Between a miniature guide block and the carriage above it, a spacer has to set the carriage's underside 5 mm above the block's top, within 0.02 mm either way, because nothing else adjusts that height. With the carriage's centre as datum, the block is 27 mm wide, centred 1.5 mm further along the travel, and has four M3 threads, 3.5 mm deep, on 20 x 20 mm. The carriage is 44 mm long and 48 wide; its four M4 screws come down from above on 20 x 38 mm and can reach 6 mm below its underside. The joint carries 25 kg and up to 28 N m of pitch. It runs dry and indoors, with 1,000 needed a year.

The two screw patterns have to pass each other, so the block's M3 screws go in first, countersunk, with their heads 0.1 mm under the carriage's seat. The carriage's M4 screws then thread into the plate outside the block.

The plate is milled from 6061-T6, 32 x 48 mm and 6 mm thick, which gives the M4 screws 6 mm of thread. A channel 1 mm deep and 27.3 mm wide straddles the block and leaves the required 5 mm over it. The channel's floor is the surface held to ±0.02 mm.

Pitch loads the M3 screws with about 28 / 0.020 / 2 = 700 N each. Screws 8 mm long reach 3.1 mm into the block and stop short of the thread's end.

CAD program (CadQuery, mm):

```python
"""Adapter plate. The carriage stands on z = 0."""

import cadquery as cq

LEAD_IN = 0.5
MOUTH = 0.3  # chamfer on the channel's lower edges
CLEAR = {3: 3.4, 4: 4.5, 5: 5.5, 6: 6.4}
SUNK_HEAD = 6.72
SUNK_DROP = 0.1  # keeps those heads under the carriage's seat
BLOCK_HOLES = 20
BLOCK_SHIFT = 1.5  # from the carriage's centre to the block's, along x
CARRIAGE_W = 48
HOLE_ROWS = 38
BOLT_HOLES = 20
ADAPTER_L, ADAPTER_T = 32, 6
CHANNEL_W, CHANNEL_DEPTH = 27.3, 1  # straddles the guide block


def grid(a, b, centre=(0, 0)):
    """The four corners of a hole pattern."""
    return [(centre[0] + i * a / 2, centre[1] + j * b / 2) for i, j in ((-1, -1), (1, -1), (1, 1), (-1, 1))]


CARRIAGE_BOLTS = grid(BOLT_HOLES, HOLE_ROWS)
BLOCK_SCREWS = grid(BLOCK_HOLES, BLOCK_HOLES, (BLOCK_SHIFT, 0))

bottom = cq.Workplane("XY", origin=(0, 0, -ADAPTER_T))
channel = bottom.box(ADAPTER_L, CHANNEL_W, CHANNEL_DEPTH, centered=(True, True, False))

plate = (
    bottom.box(ADAPTER_L, CARRIAGE_W, ADAPTER_T, centered=(True, True, False))
    .faces(">Z")
    .edges()
    .chamfer(LEAD_IN)
    .cut(channel)
    .faces("<Z")
    .edges("|X")
    .filter(lambda e: abs(e.Center().y) < CHANNEL_W / 2 + MOUTH)
    .chamfer(MOUTH)
)

# MGN12H hole pattern
plate = (
    plate.faces(">Z")
    .workplane(origin=(0, 0, 0))
    .pushPoints(BLOCK_SCREWS)
    .cskHole(CLEAR[3], SUNK_HEAD + 2 * SUNK_DROP, 90)
    .faces(">Z")
    .workplane(origin=(0, 0, 0))
    .pushPoints(CARRIAGE_BOLTS)
    .hole(4)
)

result = plate
```
